Two parallel plates on each side of a tracked vehicle carry the front wheel's swing arm and the top of its spring strut. Design the plate.

- Datum: the swing arm's pivot; x runs aft, z up, in mm. A 44 mm pivot boss passes through here.
- Hull cross tubes: 44 mm at (111, 101) and 26 mm at (232, 133).
- Strut pin: 16 mm at (252.7, 75.2).
- The strut's upper bush, 39.4 mm wide, sits between the plates. The arm swings 29 mm from the strut's mid-plane, outside them.
- The strut's spring and its collar are 54 mm across, wider than the gap between the plates. The collar begins 26 mm below the pin, measured along the strut.
- Drive sprocket: its bars cross the planes of both plates and sweep a radius of 138 mm about (-60, 166).
- Track lugs pass 36 mm from the pivot's centre at full bump, on its lower front side.
- At full bump the strut pushes with 7.5 kN, 56° above level, and the pivot takes 5 kN. Each plate carries half.
- Mud, water and heat.
- 48 plates a year.

Everything this plate holds is a round part square to it, so a flat laser-cut profile does the job without folds. All four holes are cut in one setting, which fixes pivot, strut and tubes to each other.

The strut's bush and the swinging arm leave 9.3 mm for each plate. I take 6 mm S355, with the inner faces 40.6 mm apart: 0.6 mm of play beside the bush and 2.7 mm to the arm. The pin presses with 3750/(16 × 6) = 39 MPa, and at least 11 mm of metal surrounds its hole.

Tube and boss holes are 0.4 mm over size, so the parts slide in before welding. Below and ahead of the pivot the edge is cut back to 30 mm from its centre, clear of the lugs. The outline then runs up to both cross tubes, which carry the load into the hull. Its hollow front edge clears the sprocket's bars by 2.6 mm, and the edge below the strut pin stops 4.5 mm short of the spring's collar. Two 8 mm slots lie between the holes.

CAD program (OpenSCAD, mm):

```openscad
// Front beam.
//
// x runs aft from the front wheel's axle and y up from the floor, so the swing arm's pivot is at (-144, 310).

$fn = 180;

BEAM_T = 6;
FRONT_PIVOT = [-144, 310];
BOSS_D = 44;
FRONT_LEVER = [175, -27.5];
DAMPER_L = 184;
FRONT_DAMPER = 58;
EYE_D = 16;
CROSS_TUBES = [[-33, 411], [651, 321], [825, 251]];
CROSS_D = 44;
TIE_TUBE = [88, 443];
TIE_D = 26;

function polar(r, degrees, about = [0, 0]) = about + r * [cos(degrees), sin(degrees)];

function heading(a, b) = atan2(b[1] - a[1], b[0] - a[0]);

FRONT_EYE = polar(FRONT_LEVER[0], FRONT_LEVER[1], FRONT_PIVOT);
FRONT_TOP = polar(DAMPER_L, FRONT_DAMPER, FRONT_EYE);

// The arc of radius r that rounds corner p between its neighbours a and b.
function rounded(a, p, b, r) =
    let (
        start = heading(a, p),
        turn = (heading(p, b) - start + 540) % 360 - 180,
        side = sign(turn),
        tangent = polar(-r * tan(abs(turn) / 2), start, p),
        centre = polar(r, start + side * 90, tangent),
        steps = ceil(abs(turn) * $fn / 360)
    )
    [for (i = [0:steps]) polar(r, start - side * 90 + turn * i / steps, centre)];

// A face through corners [x, y, r]; the third number rounds the corner.
module outline(corners) {
    n = len(corners);
    xy = [for (c = corners) [c[0], c[1]]];
    polygon([
        for (i = [0:n - 1])
            each rounded(xy[(i + n - 1) % n], xy[i], xy[(i + 1) % n], corners[i][2])
    ]);
}

module holes(spots, d) {
    for (p = spots)
        translate(p) circle(d = d);
}

module slots(lines, width) {
    for (ends = lines)
        hull() holes(ends, width);
}

module front_beam() {
    nose = [for (a = [165, 255]) [each polar(42, a, FRONT_PIVOT), 27]]; // 6 clear of the track's lugs at full bump

    linear_extrude(height = BEAM_T, center = true)
        difference() {
            outline([
                each nose,
                [-78, 316, 20], [62, 373, 15], [84, 380, 10],
                [113, 357, 8], [140, 355, 5], [102, 465, 6],
                [-42, 468, 8], [-71, 414, 60], [-109, 370, 60]
            ]);
            holes([FRONT_PIVOT], BOSS_D + 0.4);
            holes([FRONT_TOP], EYE_D + 0.2);
            holes([CROSS_TUBES[0]], CROSS_D + 0.4);
            holes([TIE_TUBE], TIE_D + 0.4);
            slots([[[14, 411], [86, 411]], [[-90, 342], [-5, 376]]], 8);
        }
}

front_beam();
```
